- Lies between a robot's battery and its steel tray, to stop rattle and scraping.
- The battery is 240 × 270 mm and weighs 10.8 kg. Its clamps are made for a 2 mm gap under it.
- Datum: the tray's floor, under the battery's centre. The floor is 242 mm wide between folded sides with a 2 mm inner radius.
- Clamp feet stand on the tray ahead of and behind the battery.
- When it is changed, the battery slides in from the rear, along the tray's floor and then over the pad; the pad must stay where it is. A battery lying on the tray's floor has 7 mm of headroom.
- Dry, 5 to 35 °C.
- 200 a year, one in each machine.

The battery has to slide on this pad, which rules out rubber or foam: they would grip and roll up. Felt lets it glide and still damps rattle.

The clamps fix the thickness at 2 mm. I cut it 190 × 260 mm, so it ends 5 mm inside the battery front and rear, clear of the clamp feet, and 25 mm inside at the sides, clear of the tray's folds. It bears 106 N over 49,400 mm², about 0.002 MPa, and hardly settles.

Corners have a 5 mm radius so that the sliding battery does not catch and lift them. It is die cut from sheet and glued to the tray.

The radius does not help along the straight rear edge. A battery pushed in flat on the tray's floor meets it as a square 2 mm step, and can peel the felt. Lift the battery's front about 3 mm until it is over the pad, then slide it home; the 7 mm of headroom allows this.

CAD program (CadQuery, mm):

```python
"""Battery pad."""

import cadquery as cq

BATTERY_W = 240
BATTERY_L = 270
PAD_T = 2

result = (
    cq.Workplane("XY")
    .rect(BATTERY_W - 50, BATTERY_L - 10)
    .extrude(PAD_T)
    .edges("|Z")
    .fillet(5)
)
```
